The cushion under a patient's upper arm needs a firm base. Take the middle of the cushion as datum, with x along the arm.

Below is an aluminium carrier, 20 mm wide across the arm, that supports from x = -40 to +45. It has two M4 threads at x = ±30 on the centreline.

Above is a foam pad in a leather cover. The cover's sides come down round the base; inside they measure 180 × 142 mm, with 15 mm corner radii. Two bands 25 mm wide pass underneath at x = ±62 and hold the cushion down. They are opened by hand for washing, so the base must not cut them or rust.

The arm presses with 150 N, spread over the cushion. Keep it light. 300 a year.

A flat sheet is enough, since the foam gives the shape. I laser-cut it from 1.5 mm stainless 304, which stands wet cushions.

The outline is 179 × 141 mm with 15 mm corners, so the cover slips over it with 0.5 mm to spare all round. Two 4.5 mm holes take the M4 screws.

Left sharp from the laser, the edges could cut the bands, which cross four of the large holes, or the hands that open them. So after cutting, the tray is tumbled until all edges, those of the holes too, are rounded by about 0.2 mm. The model shows them square.

The carrier supports only a 20 mm strip, so both sides overhang by 60 mm. Of the 150 N, about 64 N lies on each overhang, at 30 mm: 1.9 N m. Counting only the 85 mm that the carrier supports, that is about 60 MPa.

Further out the bending falls, so metal can go. Eight holes of 32 mm lighten the tray, in two rows 38 mm either side of the centreline. Where a row raises the stress most, 24 mm of those 85 mm remains for 0.75 N m. That is about 83 MPa, more than beside the carrier, but far below the 205 MPa or so at which 304 yields. The corners beyond the carrier's ends are to be tested.

The model, in CadQuery:

```python
"""Tray."""

import cadquery as cq

CLEAR = {3: 3.4, 4: 4.5, 5: 5.5, 6: 6.6, 8: 9}
CUSHION_L = 182
CUSHION_W = 144
CUSHION_CORNER = 16
SKIN_T, TRAY_T, TRAY_SCREWS = 1, 1.5, [(-30, 0), (30, 0)]
TRAY_HOLE, TRAY_HOLE_STEP = 32, (42, 76)  # lighten the trays

tray = (
    cq.Workplane("XY")
    .rect(CUSHION_L - 2 * SKIN_T - 1, CUSHION_W - 2 * SKIN_T - 1)
    .extrude(TRAY_T)  # tumbled after cutting, to round all edges by about 0.2
    .edges("|Z")
    .fillet(CUSHION_CORNER - SKIN_T)
)
tray = (
    tray.cut(cq.Workplane("XY").pushPoints(TRAY_SCREWS).circle(CLEAR[4] / 2).extrude(TRAY_T))
    .cut(cq.Workplane("XY").rarray(*TRAY_HOLE_STEP, 4, 2).circle(TRAY_HOLE / 2).extrude(TRAY_T))
)

result = tray
```
